The fuse of a 15 kV canister slides in an insulating tube. At the supply end this tube must be closed, centred on the copper lug that carries the current, and tied to its potential. One part does all three. Its datum is the lug's shoulder, and distances run towards the fuse.

- Lug: a knurled seat 30.08 mm across from 0 to 14.5 mm, then a lead-in to 16 mm, behind a shoulder 32 mm across.
- Tube: begins at 8 mm; 66 mm outside, with its bore opened to 61 mm for the first 8 mm. Its conductive coat must connect to the lug.
- Rubber is injected round the outside from 4 mm onward and must not get into the tube.
- A rubber tee with a 69.6 mm bore is later pushed over this end.
- The load current bypasses the part.
- 1,500 a year; ambient −30 to +65 °C.

Since it carries only the potential and not the 200 A, the cap can be free-cutting brass, turned in one piece and left unplated.

The 30 mm bore is pressed onto the lug's knurled seat with 0.08 mm of interference on the diameter. It grips over 14 mm, which holds the tube square, and a 0.5 mm chamfer starts it. The flange is 8 mm thick and 66 mm across, level with the tube, so the injected rubber lies on a smooth cylinder.

A spigot 60.8 mm across and 8 mm long enters the tube. The 0.1 mm left all round is for conductive epoxy, which fixes the tube, closes the joint to the rubber and connects the coat. The flange's outer corner is rounded to 3 mm, because a sharp one could cut the tee's rubber as it is pushed over.

CAD program (CadQuery, mm):

```python
"""End cap."""

import cadquery as cq

liner_x = 76
liner_in_r = 30
liner_r = 33
liner_step = 0.5
cap_x, lug_end_x, lug_seat_r = 68, 84, 15
glue_gap = 0.1

cap_length, cap_flange, cap_spigot_r = lug_end_x - cap_x, liner_x - cap_x, liner_in_r + liner_step - glue_gap
cap_outside = [(0, lug_seat_r + 0.5), (0, liner_r), (cap_flange, liner_r), (cap_flange, cap_spigot_r),
               (cap_length - 1, cap_spigot_r), (cap_length, cap_spigot_r - 1)]
cap_inside = [(0, lug_seat_r + 0.5), (0.5, lug_seat_r), (cap_length, lug_seat_r)]
profile = cap_outside + cap_inside[:0:-1]

result = (
    cq.Workplane("XY")
    .polyline(profile)
    .close()
    .revolve(360, (0, 0, 0), (1, 0, 0))
    .faces("<X")
    .edges(cq.selectors.RadiusNthSelector(-1))
    .fillet(3)
)
```
